- Job: let a bolt clamp a robot's pedestal through a hollow steel beam without flattening the beam.
- Beam: box tube, 50 mm high, 2 mm wall. Its holes can be drilled to suit this part.
- Bolt: M10, vertical, through the beam's full height.
- Above the beam lies a deck sheet with a 12 mm hole round the bolt. Below it sits a washer, 10.5 mm inside and 20 mm outside.
- Load: the bolt is tightened to 12 kN. The robot adds or removes up to 1.8 kN in service.
- Spilled drink and ethanol can reach the joint.
- Four per machine, 80 a year.

The clamp force needs its own path from deck to washer, because the beam's 2 mm walls would bend inward under it. I make a plain sleeve as long as the beam is high, 50 mm, so both ends are flush and it can be welded into the walls.

The bore is 11 mm, an easy fit for M10. The outside is 16 mm. It has to exceed the deck's 12 mm hole, or the sleeve would have nothing to press on, and it stays within the 20 mm washer.

The section is π/4 x (16² - 11²) = 106 mm², so 12 kN gives 113 MPa. At the deck only the ring outside 12 mm bears, 88 mm², which gives 157 MPa with the robot's 1.8 kN added. Stainless 304 yields at about 205 MPa and resists the spills. The part is tube sawn to length, with no other work.

The model, in CadQuery:

```python
"""Crush sleeve."""

import cadquery as cq

CLEAR = {3: 3.4, 4: 4.5, 5: 5.5, 6: 6.6, 8: 9, 10: 11}
SLEEVE_D = 16
TUBE = 50


result = (
    cq.Workplane("XY")
    .circle(SLEEVE_D / 2)
    .circle(CLEAR[10] / 2)
    .extrude(TUBE)
)
```
